- Carries one live pole of a 1,000 V disconnector. Datum: block centre, in the plane of two earthed M6 tie rods.
- The rods cross sideways at heights ±82.5 mm. Poles are 80 mm apart, with 20 mm long, 25 mm square spacers between blocks.
- Two terminal plates, 50 mm wide, lie 18 mm in front of the rod plane, from heights ±16 mm outward.
- Each has M5 bolts at ±17.5 mm across, heights 31.5 and 59.5 mm, reaching 13.8 mm behind the plate. Their square nuts (8 × 8 × 4 mm) must not turn when worked from the front.
- A rivet head, 47 × 6 × 1.2 mm, stands behind each plate at height 46 mm.
- Keep clear of terminal nuts beyond height ±105 mm and of the panel 29 mm behind the rods.
- The shaft of a side drive, where fitted, crosses sideways through the datum; the side plates have 13 mm holes for it.
- Load: 780 N sideways in a fault; plates reach 100 °C.
- To the rods: 14 mm clearance, 16 mm creepage.
- 15,000 a year.

Hot copper bolted to a part that also insulates calls for a thermoset, so this is BMC, compression moulded. The 80 mm pitch less a 20 mm spacer makes it 60 mm wide.

The nuts must go in from the sides, so slides form two pockets in each side and leave a 4 mm web in the middle. The front wall is 6 mm. Ribs with lips guide each nut under its hole and stop it turning. The pockets end about 9 mm short of the rod holes. With the way out of the pocket, that keeps the live nuts more than 16 mm from the rods.

The block is 36 mm deep over a 150 mm pad. Beyond it, 26 mm deep ears carry the rods, to 190 mm overall. A 50 × 9 × 2 mm recess clears each rivet head. Rod holes are 6.4 mm at the middle and widen outward with the draft. A 21 mm hole crosses the centre.

CAD program (CadQuery, mm):

```python
"""Insulator. The origin is the brief's datum; x points up, y to the back and z along the rods."""

from math import radians, tan
import cadquery as cq

HEIGHT = 270
MID = HEIGHT / 2
CLEAR = {5: 5.5, 6: 6.6, 8: 9, 10: 11}  # clearance holes, ISO 273
CORNER = 2
DRAFT = 1
ROD_PITCH = 165
INS_L, INS_W = 190, 60
INS_D, PAD_L, EAR_D, SHAFT_D, ROD_HOLE = 36, 150, 26, 21, 6.4
WALL, WEB, POCKET_L, POCKET_AT = 6, 4, 50, 45  # side pockets for the terminal nuts
TRAP_W, TRAP_H, TRAP_L, TRAP_PLAY = 14, 7, 22, 0.2  # ribs that hold each square nut under its hole
PLATE_L = 119
FIXING_X, FIXING_YS = 17.5, (15.5, 43.5)
FIXINGS = [(x, y) for x in (-FIXING_X, FIXING_X) for y in FIXING_YS]
ROOT_FROM = 5
ROOT_TO = 55
TENON_AT = (ROOT_FROM + ROOT_TO) / 2
RECESS_L, RECESS_W, RECESS_DEEP = 50, 9, 2  # room for the rivet head behind each terminal plate
FLATS = {5: 8, 6: 10, 8: 13, 10: 16}
SQUARE_NUT = 4


def mirrored(*half):
    return [*half, *[(-x, y) for x, y in reversed(half)]]


RODS = [(ROD_PITCH / 2, 0), (-ROD_PITCH / 2, 0)]


def rounded_pair(at, length, width):
    """Two rounded rectangles, at -at and at on the x axis."""
    return cq.Sketch().push([(-at, 0), (at, 0)]).rect(length, width).reset().vertices().fillet(CORNER)


def nut_trap():
    """Two ribs with lips, on a wall at y = 0: the nut slides in along z until it lies under its hole."""
    trap = cq.Workplane("XY").rect(TRAP_W, 2 * TRAP_H).extrude(TRAP_L, taper=DRAFT / 2)
    nut_end = FIXING_X - FLATS[5] / 2 - TRAP_PLAY - WEB / 2
    for width, height, end in ((FLATS[5], SQUARE_NUT, nut_end), (CLEAR[5], TRAP_H, WEB)):
        trap = trap.cut(
            cq.Workplane("XY")
            .workplane(offset=TRAP_L)
            .rect(width + 2 * TRAP_PLAY, 2 * (height + 2 * TRAP_PLAY))
            .extrude(end - TRAP_L, taper=DRAFT / 2)
        )
    return trap


def insulator_cores():
    """Nut pockets, rod holes, and the hole for the shaft of a side drive, from one side."""
    flare = tan(radians(DRAFT)) * INS_W / 2
    trap = nut_trap()
    cores = (
        cq.Workplane("XY")
        .workplane(offset=INS_W / 2)
        .placeSketch(rounded_pair(POCKET_AT, POCKET_L, INS_D - 2 * WALL))
        .extrude(-(INS_W - WEB) / 2, taper=DRAFT / 2)
    )
    for y in FIXING_YS:
        for s in (1, -1):
            cores = cores.cut(trap.translate((s * (MID - PLATE_L + y), WALL - INS_D / 2, WEB / 2)))
    for at, d in (((0, 0), SHAFT_D), *[(rod, ROD_HOLE) for rod in RODS]):
        cores = cores.union(
            cq.Workplane(obj=cq.Solid.makeCone(d / 2, d / 2 + flare, INS_W / 2, pnt=cq.Vector(*at, 0)))
        )
    return cores


def slab(length, depth):
    """Half the width of a block whose ends are drafted both ways from the middle of its depth."""
    end = (length - tan(radians(DRAFT)) * depth) / 2
    points = mirrored((end, -depth / 2), (length / 2, 0), (end, depth / 2))
    return cq.Workplane("XY").polyline(points).close().extrude(INS_W / 2)


fixing_holes = (
    cq.Workplane("XZ")
    .workplane(offset=INS_D / 2 - WALL - 1)
    .pushPoints([(s * (MID - PLATE_L + y), x) for x, y in FIXINGS for s in (1, -1)])
    .circle(CLEAR[5] / 2)
    .extrude(2 * WALL, taper=-DRAFT)
)
recesses = (
    cq.Workplane("XZ")
    .workplane(offset=INS_D / 2)
    .placeSketch(rounded_pair(MID - PLATE_L + TENON_AT, RECESS_L, RECESS_W))
    .extrude(-RECESS_DEEP, taper=DRAFT)
)

result = (
    slab(INS_L, EAR_D)
    .union(slab(PAD_L, INS_D))
    .cut(insulator_cores())
    .mirror("XY", union=True)
    .cut(fixing_holes)
    .cut(recesses)
)
```
